A toothed belt under a cleaning head's deck needs a case against slurry, split through both pulley axes so that it comes off sideways; design the rear half, 40 a year. Depths count down from the deck, x from the rotor's axis toward the motor, y rearward from the split. The belt runs 79 mm across the rotor's pulley and 28 mm across the motor's, at x = 56.7; the rotor's pulley ends 21 mm down, and the motor's 22 mm. The motor's pulley has 32 mm flanges and slides up to 2 mm. A 60 x 70 x 7 mm lip seal sits round the rotor's neck, 21.8 to 28.8 mm down; below 31 mm the rotor widens to 80 mm. M5 threads lie above clearance holes in the deck at (-23.7, 50.8) and (71.5, 31.7), and a 3 mm foam gasket under the deck works at 2 mm. The front half has 4.5 mm holes across the split at x = -57 and 92.7, 17 mm down.

At 40 a year a closed shape with pockets is best printed, and ASA stands water and daylight. It prints on its flat floor.

The wall follows the belt: outside radii of 49.5 and 28.5 mm, 5 mm thick, which leaves 5 mm beside the belt at the rotor. The floor is 3 mm thick and its underside lies 30 mm down, 1 mm above the spinning rotor.

Half of a 70 mm pocket holds the lip seal over a 1.2 mm ledge, and closing the halves clamps it. The wall stops 2 mm below the deck, while two screw ears reach right up to it. The ears so limit how far the foam is squeezed. The M5 heads sit in recesses, so that they don't stand out below the floor. Lugs 6 mm thick at both ends take M4 screws across the split.

The model, in CadQuery:

```python
"""Rear belt guard. z = 0 is its underside, 30 mm below the deck, and z points up; y points forward from the split, so that this half lies at negative y."""

import math
import cadquery as cq

SHEET = 3
GASKET_SET = 2
CLEAR = {3: 3.4, 4: 4.5, 5: 5.5, 6: 6.6, 8: 9, 10: 11}
DECK_TOP = 98
DECK_Z = DECK_TOP - SHEET
BELT_CENTRES = 56.7
NECK_D = 60
GUARD_Z, GUARD_R, GUARD_WALL, GUARD_FLOOR = 65, (49.5, 28.5), 5, 3
GUARD_SEAL, GUARD_LIP, GUARD_BOSS = (NECK_D, 70, 7), 1.2, 76
EAR_R, EAR_SEAT, EARS = 8, 9.5, ((0, 56, 115), (BELT_CENTRES, 35, 65))  # each ear's pulley, radius and angle
LUG_T, LUG_L, LUG_SCREW = 6, 14, (7.5, 13)  # at both ends of the guard's joint; the screw's distance from the wall, and its height


def polar(r, angle):
    return r * math.cos(math.radians(angle)), r * math.sin(math.radians(angle))


def belt_line(r0, r1, distance, z=0):
    """The outline that two circles and their outer tangents enclose; the first circle is at the origin, the second along x."""
    lean = math.degrees(math.acos((r0 - r1) / distance))
    x0, y0 = polar(r0, lean)
    x1, y1 = polar(r1, lean)
    return (
        cq.Workplane("XY", origin=(0, 0, z))
        .moveTo(x0, -y0)
        .lineTo(distance + x1, -y1)
        .threePointArc((distance + r1, 0), (distance + x1, y1))
        .lineTo(x0, y0)
        .threePointArc((-r0, 0), (x0, -y0))
        .close()
    )


GUARD_EARS = [(x + polar(r, angle)[0], polar(r, angle)[1]) for x, r, angle in EARS]  # of the front half; x runs from the spindle to the motor
GUARD_H = DECK_Z - GUARD_Z
LUG_SCREWS = (-GUARD_R[0] - LUG_SCREW[0], BELT_CENTRES + GUARD_R[1] + LUG_SCREW[0])


def guard_outline(inset=0, z=0):
    return belt_line(*[r - inset for r in GUARD_R], BELT_CENTRES, z)


def make_belt_guard():
    """The front half of the belt's case; x runs from the spindle to the motor. The halves close round a lip seal, with sealant on their joint, and come off sideways."""
    rim = GUARD_H - GASKET_SET
    lugs = (
        cq.Workplane("XY")
        .center(sum(LUG_SCREWS) / 2, 0)
        .rect(LUG_SCREWS[1] - LUG_SCREWS[0] + LUG_L, 2 * LUG_T)
        .extrude(rim - 2)
    )
    guard = guard_outline().extrude(rim).union(lugs)

    for (x, r, angle), ear in zip(EARS, GUARD_EARS):
        plane = cq.Plane((*ear, 0), (*polar(1, angle), 0), (0, 0, 1))
        web = cq.Workplane(plane).center(-EAR_R / 2, 0).rect(EAR_R, 2 * EAR_R).extrude(GUARD_H)
        guard = guard.union(cq.Workplane(plane).circle(EAR_R).extrude(GUARD_H).union(web))

    # the ears stand above the rim, outside the wall only
    guard = guard.cut(guard_outline(z=rim).extrude(GUARD_H - rim))
    guard = guard.cut(guard_outline(GUARD_WALL, GUARD_FLOOR).extrude(GUARD_H))

    # the seal's boss and its seat
    guard = (
        guard.union(cq.Workplane("XY").circle(GUARD_BOSS / 2).extrude(GUARD_LIP + GUARD_SEAL[2]))
        .cut(cq.Workplane("XY").circle((NECK_D + 4) / 2).extrude(GUARD_H))
        .cut(cq.Workplane("XY", origin=(0, 0, GUARD_LIP)).circle(GUARD_SEAL[1] / 2).extrude(GUARD_H))
    )

    half = cq.Workplane("XY").box(400, 200, 100, centered=(True, False, True))
    return (
        guard.intersect(half)
        .copyWorkplane(cq.Workplane("YX"))
        .pushPoints([(y, x) for x, y in GUARD_EARS])
        .cboreHole(CLEAR[5], 11, EAR_SEAT)
        .copyWorkplane(cq.Workplane("XZ"))
        .pushPoints([(x, LUG_SCREW[1]) for x in LUG_SCREWS])
        .hole(CLEAR[4])
    )


result = make_belt_guard().mirror("XZ")
```
